In a small tracked robot each drive pulley runs on a bearing of its own, on a fixed hollow carrier. This part passes through the carrier and brings the gearmotor's torque to the pulley; it takes no belt load.

Distances are from the gearmotor's mounting face, outward.

- Gearmotor: its boss ends at 6 mm. Its shaft is 6 mm in diameter, with a flat 2.5 mm from the axis, and ends at 22 mm.
- Carrier: bore 12.1 mm to 27.5 mm, then narrowing to 7 mm until 40.5 mm.
- Pulley: bore 6 mm from 42 to 50.7 mm. Two M4 set screws at 45.5 mm, a quarter turn apart.
- Torque 0.5 N m rated and 1.0 N m peak, both ways, at 130 rpm.
- It is fitted to the gearmotor before the carrier goes on.
- Two a year.

The motor's shaft ends 20 mm short of the pulley, so this piece is a socket at one end and a 6 mm shaft at the other.

The socket is 11.5 mm across, which leaves 0.3 mm all round in the carrier. Its bore is reamed to 6 mm, 16 mm deep, and takes 15.5 mm of the motor's shaft. Two M3 set screws press on the motor's flat; the wall of 2.75 mm gives them thread, and they are set before the carrier covers them.

The thin end is 5.98 mm, with a flat over its last 7 mm for one of the pulley's screws. That is the weakest section. Even a 5.5 mm circle inside it carries 1.0 N m at 31 MPa.

I turn it from 7075, whose hardness resists the screws' points and holds small threads well. Socket and bore come first; the piece is then held by the socket in a collet to turn the shaft end true to it.

CAD program (build123d, mm):

```python
"""Drive shaft. Z runs outward from the socket's open end, which lies 6.5 mm from the gearmotor's face; DRIVE_X, SOCKET_X and DRIVE_TIP are counted from the robot's middle."""

from math import radians, tan
from build123d import *

HALF = 75
DRIVE_BOSS = (12, 6)
SHAFT_D, SHAFT_FLAT = 6, 2.5
CARRIER_T = 3
DRIVE_X = HALF - CARRIER_T  # the gearmotor's face
SOCKET_D, SOCKET_L, SOCKET_DEPTH, SOCKET_SCREWS = 11.5, 20.5, 16, (5, 11)
SOCKET_X, DRIVE_TIP, DRIVE_FLAT_L = DRIVE_X + DRIVE_BOSS[1] + 0.5, 121, 7
LOW = (Align.MIN, Align.MIN)


def turned(*corners):
    """The half section of a round piece about Z, from corners (radius, z)."""
    with BuildSketch(Plane.XZ) as section:
        Polygon(*corners, align=None)
    return section.sketch


def span(u, v, plane=Plane.XY):
    """A rectangle from u[0] to u[1] and from v[0] to v[1]."""
    with BuildSketch(plane) as sketch:
        with Locations((min(u), min(v))):
            Rectangle(abs(u[1] - u[0]), abs(v[1] - v[0]), align=LOW)
    return sketch.sketch


def spots(points, d, plane=Plane.XY):
    """Circles of one diameter."""
    with BuildSketch(plane) as sketch:
        with Locations(*points):
            Circle(d / 2)
    return sketch.sketch


def drill_point(d):
    """The length of a 118 degree drill's point."""
    return d / 2 * tan(radians(31))


DRIVE_L, DRIVE_SHAFT_D, SOCKET_DRILL = DRIVE_TIP - SOCKET_X, SHAFT_D - 0.02, SHAFT_D - 0.2

r, j, bore, drilled = SOCKET_D / 2, DRIVE_SHAFT_D / 2, SHAFT_D / 2, SOCKET_DEPTH + 1
with BuildPart() as shaft:
    revolve(turned((bore + 0.4, 0), (r, 0), (r, SOCKET_L - 0.5), (r - 0.5, SOCKET_L), (j, SOCKET_L), (j, DRIVE_L - 0.4), (j - 0.4, DRIVE_L), (0, DRIVE_L),
                   (0, drilled + drill_point(SOCKET_DRILL)), (SOCKET_DRILL / 2, drilled), (SOCKET_DRILL / 2, SOCKET_DEPTH), (bore, SOCKET_DEPTH), (bore, 0.4)), Axis.Z)
    extrude(spots([(0, z) for z in SOCKET_SCREWS], 3, Plane.YZ), amount=SOCKET_D, mode=Mode.SUBTRACT)
    extrude(span((SHAFT_FLAT, j), (-j, j), Plane.XY.offset(DRIVE_L)), amount=-DRIVE_FLAT_L, mode=Mode.SUBTRACT)

result = shaft.part
```
